A UV table for gels has a glass window, 220 mm square and 3 thick, bedded in silicone. This part is the ledge that the glass rests on. All sizes are centred on the window.

It joins the underside of a flat frame of 304 stainless, 247 square outside and 223 inside. That face lies 3.2 mm below the table's top. With 0.5 mm of silicone under it, the glass then stands 0.3 mm proud, as it should.

A clear view of 210 x 210 mm must remain, as the camera sees 203 x 203. Lamp holders come up to 14 mm below the table's top.

The glass weighs 0.38 kg and users may press on it with 20 N, so the ledge carries about 24 N. It lives in 302 nm light, and water or 70% ethanol may reach it if the silicone fails. Quantity: 300 a year.

The ledge has to hold the glass all round without narrowing the view. I made it a flat ring, 247 mm square outside like the frame above, with a 210 mm opening. That puts (220 - 210) / 2 = 5 mm under each edge of the glass. The opening's corners have a radius of 3.5, which stays outside the 203 mm picture.

It is laser-cut from 1.2 mm stainless 304, which stands the UV and any leak, and spot-welds to the frame of the same steel. The two overlap by 12 mm, enough for the welds. Being separate from the frame, the step under the glass needs no machining.

The ledge reaches 6.5 mm inward from the frame. If one side carried all 24 N at its tip, the stress would be 24 x 6.5 / (210 x 1.2² / 6) = 3 MPa, so thicker sheet would bring nothing. It is powder coated with the drawer.

CAD program (build123d, mm):

```python
"""Retainer."""

from build123d import *

T = 1.2
WINDOW = 210
GLASS = 220
JOINT = 1.5
FRAME_W = 12
OPENING = GLASS + 2 * JOINT
CUT = Mode.SUBTRACT


def rounded_plate(length, width, t, r):
    with BuildPart() as p:
        with BuildSketch():
            RectangleRounded(length, width, r)
        extrude(amount=t)
    return p.part


inside = WINDOW
t = T

with BuildPart() as p:
    add(rounded_plate(OPENING + 2 * FRAME_W, OPENING + 2 * FRAME_W, t, 2))
    add(rounded_plate(inside, inside, t, 2 + JOINT), mode=CUT)

result = p.part
```
